Laboratories need a rack that holds 72 round-bottom glass tubes upright, 12 along by 6 deep, on the bench and in water baths.

- Tubes: 12.0 to 13.0 mm across, 75 or 100 mm long, caps up to 16 mm. They drop in from above by their own weight.
- Lean: at most 3 degrees for a 13 mm tube, 5 degrees for a 12 mm one.
- At least 15 mm of a 75 mm tube stays above the rack.
- Footprint within 230 x 120 mm; under 150 g empty.
- Load: 15 N of tubes, lifted by the two ends and sometimes by one.
- It stands on a flat bench without rocking when any tube is pressed down, and locates on an identical rack when stacked empty.
- It sinks in water and drains when lifted.
- -40 to 121 C, steam, 70% ethanol, dilute bleach.
- 60,000 a year, at low cost.

Guiding 72 tubes while letting water out calls for an open frame. At 60,000 a year it can be one injection moulding, with nothing to assemble. Glass-filled polypropylene sinks and takes steam and bleach.

Four slides hollow out the two gaps between grid, middle tier and base. The middle tier is therefore two layers of crossed bars, each running along its own slides. Bars 3.1 mm wide at a 16.5 mm pitch leave 13.4 mm clear, and 16 mm caps still pass each other. The bars taper only 0.15 degrees a side, because more would open the outer cells and let tubes lean further; 5 degree flanks help them release.

Slots of 12 x 7 mm seat the round bottoms and stay open at both ends to drain. Deep edge rails carry the load from four posts out to the hands. Twelve feet are spread so that every tube's axis falls inside them, and they enter the openings of a rack below by 0.8 mm.

CAD program (build123d, mm):

```python
"""Rack."""

from math import radians, tan
from build123d import *

LENGTH, WIDTH, HEIGHT = 202, 103, 58
COLUMNS, ROWS, PITCH = 12, 6, 16.5
CORNER, EDGE, FLARE = 2, 0.5, 3  # radii: upright corners, eased edges, feet of posts, roots of gussets
DRAFT, HOLE_DRAFT = 0.5, 1.5  # degrees: along the long cores, and in the holes
OPENING, OPENING_R = 13.6, 1.5  # standard hole for 13x75 and 13x100 tubes: 13.2 to 14
GRID_TOP, GRID_T, RIM_W = 57.3, 2.8, 3  # the grid is thickest along its middle
MARK_D, MARK_DEPTH = 3, 0.3  # shallow marks in the front rim, over the posts
TIER_Z = 29.7  # the upper bars lie on the lower bars here
BAR_W = 3.1  # at the middle of the rack
BAR_TAPER, BAR_FLANK = 0.15, 5  # degrees: nearly even bars, whose leaning flanks lift out of the slides' channels
UPPER_H, LOWER_H, NOSE_R, NOSE_BACK = 2.8, 2.5, 1.5, 0.2
RAIL_W = 3.6  # at the middle; the rails shrink onto the end slides, and taper by the full draft
RAIL_UNDER = 25.3
PLATE_W, PLATE_T, PLATE_R = 71, 3.5, 5
ARM_TOP, ARM_UNDER, ARM_DRAFT = 33, 52.5, 2
POST_X, POST_W, POST_R = 4 * PITCH, 6, 5
FLUTE_L, FLUTE_R, FLUTE_DEPTH = 21.5, 2.2, 1
SPACER_W, SPACER_ROOT, RIB_T = 5, 0.8, 2.5
SPACER_R, BLEND = 2, 0.1  # radii where the spacer meets bars and grid, and how far they run into them
GUSSET_REACH, GUSSET_ROOT, GUSSET_TIP = 30, 3, 1.5  # on the middle bar
RIB_REACH, RIB_ROOT, RIB_TIP = 45, 4, 0.5  # gusset under the grid
BASE_T = 2.2  # at the ends
SLOT_L, SLOT_W = 12, 7  # seats a tube's round bottom, and drains
FOOT_H, FOOT_L, FOOT_W, FOOT_DRAFT = 1.5, 10, 2.5, 5  # in a stack, each foot enters an opening below
FOOT_XS, FOOT_Y = (3.5 * PITCH, 92), 46.5  # oblong feet by the posts and at the corners
STUD_XS, STUD_Y = (PITCH / 2, 96), 3  # round feet by the spacer and at the ends
SLOPE = tan(radians(DRAFT))
X_END, Y_SIDE = LENGTH / 2, WIDTH / 2
GRID_UNDER = GRID_TOP - GRID_T
IN_GRID = GRID_TOP - GRID_T / 2  # the uprights end here
RIM_UNDER = GRID_UNDER + Y_SIDE * SLOPE
BASE_TOP = FOOT_H + BASE_T
BASE_CROWN = BASE_TOP + X_END * SLOPE
GRID_SECTION = [(0, GRID_UNDER), (Y_SIDE, RIM_UNDER), (Y_SIDE, GRID_TOP), (0, GRID_TOP)]
BASE_SECTION = [(0, FOOT_H), (X_END, FOOT_H), (X_END, BASE_TOP), (0, BASE_CROWN)]
PLACES = [((i + 0.5) * PITCH, (j + 0.5) * PITCH) for i in range(COLUMNS // 2) for j in range(ROWS // 2)]
TIER = Plane((0, 0, TIER_Z), x_dir=(1, 0, SLOPE), z_dir=(-SLOPE, SLOPE, 1))


def top_grid():
    """A quarter of the top grid, and its raised rim."""
    with BuildPart() as opening:
        with BuildSketch(Plane.XY.offset(GRID_TOP)):
            RectangleRounded(OPENING, OPENING, OPENING_R)
        extrude(amount=-2 * GRID_T)
        draft(opening.faces().filter_by(Axis.Z, reverse=True), Plane.XY.offset(GRID_TOP), -HOLE_DRAFT)
    with BuildPart() as rim:
        with BuildSketch(Plane.XY.offset(HEIGHT)):
            RectangleRounded(LENGTH, WIDTH, CORNER)
            RectangleRounded(LENGTH - 2 * RIM_W, WIDTH - 2 * RIM_W, OPENING_R, mode=Mode.SUBTRACT)
        extrude(amount=-GRID_T)
        fillet(rim.edges().group_by(Axis.Z)[-1], EDGE)
    with BuildPart() as grid:
        with BuildSketch(Plane.YZ):
            Polygon(*GRID_SECTION, align=None)
        extrude(amount=X_END)
        with Locations(*PLACES):
            add(opening.part, mode=Mode.SUBTRACT)
        fillet(grid.faces().sort_by(Axis.Z)[-1].inner_wires().edges(), EDGE)  # lead-ins
        add(rim.part)
    return grid.part


def end_plate():
    """Half of an end plate, which flares into an arm above and below."""
    waist = PLATE_W / 2
    rise = (Y_SIDE - waist) * tan(radians(ARM_DRAFT))
    with BuildPart() as plate:
        with BuildSketch(Plane.YZ.offset(X_END)) as outline:
            Polygon((0, RAIL_UNDER), (Y_SIDE, RAIL_UNDER), (Y_SIDE, ARM_TOP), (waist, ARM_TOP + rise),
                    (waist, ARM_UNDER - rise), (Y_SIDE, ARM_UNDER), (Y_SIDE, IN_GRID), (0, IN_GRID), align=None)
            fillet(outline.vertices().group_by(Axis.X)[1], PLATE_R)
        extrude(amount=-PLATE_T)
        draft(plate.faces().sort_by(Axis.X)[0], Plane.ZX, DRAFT)
        fillet(plate.edges().filter_by(GeomType.LINE, reverse=True), EDGE)
        split(bisect_by=TIER)
    return plate.part


def bar(height, reach):
    """A bar with leaning flanks and a rounded back, which tapers along +Y to a round nose."""
    with BuildPart() as part:
        Box(BAR_W, 2 * reach, height, align=(Align.CENTER, Align.CENTER, Align.MIN))
        draft(part.faces().filter_by(Axis.X), Plane.ZX, BAR_TAPER)
        draft([part.faces().sort_by(Axis.X)[side] for side in (0, -1)], Plane.XY, BAR_FLANK)
        fillet(part.edges().group_by(Axis.Y)[-1].sort_by(Axis.Z)[-1], NOSE_R)
        fillet(part.edges().group_by(Axis.Z)[-1].sort_by(SortBy.LENGTH)[-2:], EDGE)
    return part.part


def base_frame():
    """A quarter of the slotted base, with its fluted post and edge rail."""
    with BuildPart() as slot:
        with BuildSketch(Plane.XY.offset(FOOT_H)):
            SlotOverall(SLOT_L, SLOT_W)
        extrude(amount=2 * BASE_T, taper=HOLE_DRAFT)
    with BuildPart() as flute:
        with BuildSketch(Plane.XZ):
            SlotOverall(FLUTE_L, 2 * FLUTE_R, rotation=90)
            split(bisect_by=Plane.YZ)
        revolve()
    with BuildPart() as frame:
        # Rail and post
        with BuildSketch(Plane.XZ.offset(-Y_SIDE)) as side:
            Polygon(*BASE_SECTION, align=None)
            with Locations((0, RAIL_UNDER)):
                Rectangle(X_END, ARM_TOP - RAIL_UNDER, align=Align.MIN)
            with Locations((POST_X, FOOT_H)):
                Rectangle(POST_W, RAIL_UNDER, align=(Align.CENTER, Align.MIN))
            at_post = (Axis.X, POST_X - POST_W, POST_X + POST_W)
            fillet(side.vertices().filter_by_position(*at_post).sort_by(Axis.Y)[-2:], POST_R)
            fillet(side.vertices().filter_by_position(*at_post).sort_by(Axis.Y)[:2], FLARE)
        extrude(amount=RAIL_W)
        draft(frame.faces().sort_by(Axis.Y)[0], Plane.YZ, DRAFT)
        split(bisect_by=TIER, keep=Keep.BOTTOM)

        # Base plate, and the eased edges all round
        with BuildSketch(Plane.XZ):
            Polygon(*BASE_SECTION, align=None)
        extrude(amount=-Y_SIDE)
        fillet(frame.edges().filter_by(Axis.Z).group_by(Axis.X)[-1].group_by(Axis.Y)[-1], CORNER)
        outer = frame.faces().sort_by(Axis.Y)[-1].edges().filter_by(Axis.Z, reverse=True)
        fillet(outer.sort_by(Axis.Z)[:-1], EDGE)

        with Locations(*PLACES):
            add(slot.part, mode=Mode.SUBTRACT)
        with Locations((POST_X, Y_SIDE + FLUTE_R - FLUTE_DEPTH, (BASE_TOP + RAIL_UNDER) / 2)):
            add(flute.part, mode=Mode.SUBTRACT)
    return frame.part


def spacer():
    """A quarter of the cross-shaped central upright, with gussets on the middle bar and under the grid."""
    half, in_bar, bar_top = SPACER_W / 2, TIER_Z + BLEND, TIER_Z + UPPER_H
    with BuildPart() as cross:
        # Web from front to rear
        with BuildSketch(Plane.YZ) as web:
            Polygon((0, BASE_TOP), (half, BASE_TOP), (half, in_bar), (GUSSET_REACH, in_bar),
                    (GUSSET_REACH, bar_top + GUSSET_TIP), (half, bar_top + GUSSET_ROOT),
                    (half, GRID_UNDER - RIB_ROOT), (RIB_REACH, GRID_UNDER - RIB_TIP),
                    (RIB_REACH, IN_GRID), (0, IN_GRID), align=None)
            fillet(web.vertices().group_by(Axis.X)[1].sort_by(Axis.Y)[-2:], FLARE)
            fillet(web.vertices().group_by(Axis.X)[1].sort_by(Axis.Y)[1], SPACER_R)
            fillet(web.vertices().sort_by_distance((GUSSET_REACH, bar_top))[0], NOSE_R)
        extrude(amount=RIB_T / 2)
        draft(cross.faces().sort_by(Axis.X)[-1], Plane.ZX, DRAFT)

        # Lengthwise web, between two windows with round corners
        with BuildSketch(Plane.XZ):
            with Locations((0, BASE_TOP)):
                Rectangle(half + SPACER_R, IN_GRID - BASE_TOP, align=Align.MIN)
            for low, high in ((0, TIER_Z - LOWER_H), (TIER_Z, GRID_UNDER)):
                with Locations((half, low - BLEND)):
                    RectangleRounded(PITCH, high - low + 2 * BLEND, SPACER_R, align=Align.MIN, mode=Mode.SUBTRACT)
        extrude(amount=-RIB_T / 2)
    return cross.part


with BuildPart() as rack:
    # Base, uprights and top grid
    add([base_frame(), spacer()])
    fillet([edge for edge in rack.edges() if (edge.center() - (0, 0, BASE_CROWN)).length < SPACER_W], SPACER_ROOT)
    add([end_plate(), top_grid()])

    # Upper bars run from front to rear; lower bars run lengthwise and end flush with the plates
    with Locations(*[TIER * Pos(i * PITCH, 0) for i in range(COLUMNS // 2)]):
        add(bar(UPPER_H, Y_SIDE - NOSE_BACK))
    with Locations(*[TIER * Pos(0, j * PITCH) for j in range(ROWS // 2)]):
        add(bar(LOWER_H, X_END + 2 * NOSE_R), rotation=(180, 0, -90))

    # Trim the quarter to the outline, and mirror it twice
    with BuildSketch() as outline:
        Rectangle(X_END, Y_SIDE, align=Align.MIN)
        fillet(outline.vertices().sort_by_distance((0, 0))[-1], CORNER)
    extrude(amount=HEIGHT, mode=Mode.INTERSECT)
    mirror(about=Plane.YZ)
    mirror(about=Plane.XZ)

    # Feet
    with BuildSketch(Plane.XY.offset(FOOT_H)):
        for x in FOOT_XS:
            with GridLocations(2 * x, 2 * FOOT_Y, 2, 2):
                SlotOverall(FOOT_L, FOOT_W)
        for x in STUD_XS:
            with Locations((-x, STUD_Y), (x, -STUD_Y)):
                Circle(FOOT_W / 2)
    extrude(amount=-FOOT_H, taper=FOOT_DRAFT)

    # Marks in the front rim
    with BuildSketch(Plane.XZ.offset(Y_SIDE)):
        with Locations((-POST_X, RIM_UNDER), (POST_X, RIM_UNDER)):
            Circle(MARK_D / 2)
    extrude(amount=-MARK_DEPTH, mode=Mode.SUBTRACT)

result = rack.part
```
